- Fixed axle of a 4 inch wheel motor: it carries the wound core and two bearings, and lets the lead out. Levels are in mm from the wheel's middle.
- Fork: inner faces at ±29, arms 3 to 7 thick with 8 mm slots, M10 x 1 nuts 10.5 high. A user may tighten them to 50 N m.
- Bearing inner rings, bore 15, from ±15 to ±22, slid on by hand. Inside the plus one go a 0.5 shim and a spring washer needing 0.4.
- Seals for a 14 mm shaft, ±23 to ±26.
- Core hub: bore 17 H7, from 0 to +11, keyway 5 wide and 2.3 deep, fitted from the plus end.
- A 4.9 mm lead enters at the minus end. Its cores turn out sideways between -14 and 0, where a ferrule 6.2 x 3 must stop a pull.
- Loads: 250 N a bearing, 3.2 N m from the hub. Rain and grit at the ends.
- 20,000 a year.

The nut sets the material. At 50 N m it pulls about 25 kN, and a threaded end with flats and a cable bore has only 40 mm² left: 620 MPa before twist. So the axle is 42CrMo4, turned, milled, hardened and tempered, with ground seats.

Diameters fall from the middle outward, so everything slides on from its own end. An 18 mm collar from 0 to -15 stops the hub on one face and a bearing on the other. The hub's seat is 17.02, a light press, with a keyseat for the torque and a circlip groove at +11. Journals are 14.99 for a hand fit, and a shoulder at +14.1 leaves 0.9 for shim and washer. The lands are 14, and end in shoulders at ±29.

The bore is 5.2, so the 6.2 ferrule can't enter it. It opens into a slot 7 wide, from -14 to -2.5, where the cores turn out. Flats 8 across stop the axle turning in the fork.

The part in CadQuery (millimetres):

```python
"""Axle."""

import math
import cadquery as cq

BEARING_BORE = 15
BEARING_Z = 15
LAND_D, SHOULDER_Z, AXLE_END = 14, 29, 48  # the shoulders fit a fork 58 wide
THREAD_D = 10
FLATS = 8
ROOT_R = 0.5
CENTRE_D = 4
COLLAR_D, SEAT_D, PILOT_D, JOURNAL_END = 18, 17.02, 16.9, 22.4  # the carrier's seat is p6
JOURNAL_D = BEARING_BORE - 0.01  # g5: both inner rings stand still under the load, and slide on by hand
KEY_W = 5
KEY_L = 10
KEYSEAT_DEPTH = 3
CLIP_GROOVE_D = 16.2
CLIP_GROOVE_W = 1.1
CABLE_BORE, CABLE_BORE_END, CABLE_MOUTH = 5.2, -12, 6.2  # with 50 N m on its nut the hollow thread is at 680 MPa, and yields at 950
WAY_W, WAY_R, WAY_FROM, WAY_TO = 7, 2.2, -14, -2.5  # the slot by which the wires leave the bore
WAVE_GAP = 0.4
SHIM_T = 0.5
HUB_BORE = 17
HUB_FROM = 0
HUB_TO = 11
FERRULE_D = 6.2
HUB_Z = (HUB_FROM + HUB_TO) / 2
SHIM_Z = BEARING_Z - WAVE_GAP - SHIM_T
WAY_Z, WAY_L = (WAY_FROM + WAY_TO) / 2, WAY_TO - WAY_FROM


def tan(degrees):
    return math.tan(math.radians(degrees))


def axle_end(journal):
    """Radius and distance from the middle of each corner of a thread, seal land and journal, from the end inward."""
    return [(THREAD_D / 2 - 1, AXLE_END), (THREAD_D / 2, AXLE_END - 1), (THREAD_D / 2, SHOULDER_Z), (LAND_D / 2 - 0.4, SHOULDER_Z), (LAND_D / 2, SHOULDER_Z - 0.8),
            (LAND_D / 2, JOURNAL_END + 0.5), (journal / 2, JOURNAL_END)]


def axle_middle():
    """Radius and height of each corner from the shim's shoulder to the collar."""
    return [(PILOT_D / 2 - 0.2, SHIM_Z), (PILOT_D / 2, SHIM_Z - 0.4), (PILOT_D / 2, HUB_TO), (SEAT_D / 2, HUB_TO - 0.5), (SEAT_D / 2, HUB_FROM)]


end = axle_end(JOURNAL_D)
near = end + [(JOURNAL_D / 2, SHIM_Z)] + axle_middle()
far = [(r, -z) for r, z in end] + [(JOURNAL_D / 2, -BEARING_Z), (COLLAR_D / 2, -BEARING_Z), (COLLAR_D / 2, HUB_FROM)]
bore = [(0, CABLE_BORE_END + CABLE_BORE / 2 / tan(70)), (CABLE_BORE / 2, CABLE_BORE_END),
        (CABLE_BORE / 2, -AXLE_END + (CABLE_MOUTH - CABLE_BORE) / 2 / tan(30)), (CABLE_MOUTH / 2, -AXLE_END)]
centre = [(CENTRE_D / 2, AXLE_END), (0, AXLE_END - CENTRE_D / 2 / tan(30))]

section = (
    cq.Sketch()
    .polygon([*centre, *bore, *far, *reversed(near), centre[0]])
    .vertices(
        cq.selectors.NearestToPointSelector((THREAD_D / 2, SHOULDER_Z, 0))
        + cq.selectors.NearestToPointSelector((THREAD_D / 2, -SHOULDER_Z, 0))
    )
    .fillet(ROOT_R)
    .reset()
    .push([(CLIP_GROOVE_D / 2 + 0.5, HUB_TO + CLIP_GROOVE_W / 2)])
    .rect(1, CLIP_GROOVE_W, mode="s")
    .reset()
)
flats = (
    cq.Workplane("XZ")
    .rarray(FLATS + THREAD_D, 2 * SHOULDER_Z + AXLE_END, 2, 2)
    .box(THREAD_D, AXLE_END, 2 * LAND_D)
    .edges("|Y")
    .fillet(ROOT_R)
)
way = (
    cq.Workplane("YZ", origin=(-FERRULE_D / 2, 0, WAY_Z))
    .rect(WAY_W, WAY_L)
    .extrude(COLLAR_D)
    .edges("|X")
    .fillet(WAY_R)
)
keyseat = (
    cq.Workplane("YZ", origin=(HUB_BORE / 2 - KEYSEAT_DEPTH, 0, HUB_Z))
    .slot2D(KEY_L, KEY_W, 90)
    .extrude(KEY_W)
)
axle = (
    cq.Workplane("XZ")
    .placeSketch(section)
    .revolve(360, (0, 0, 0), (0, 1, 0))
    .cut(flats)
    .cut(way)
    .cut(keyseat)
)

result = axle
```
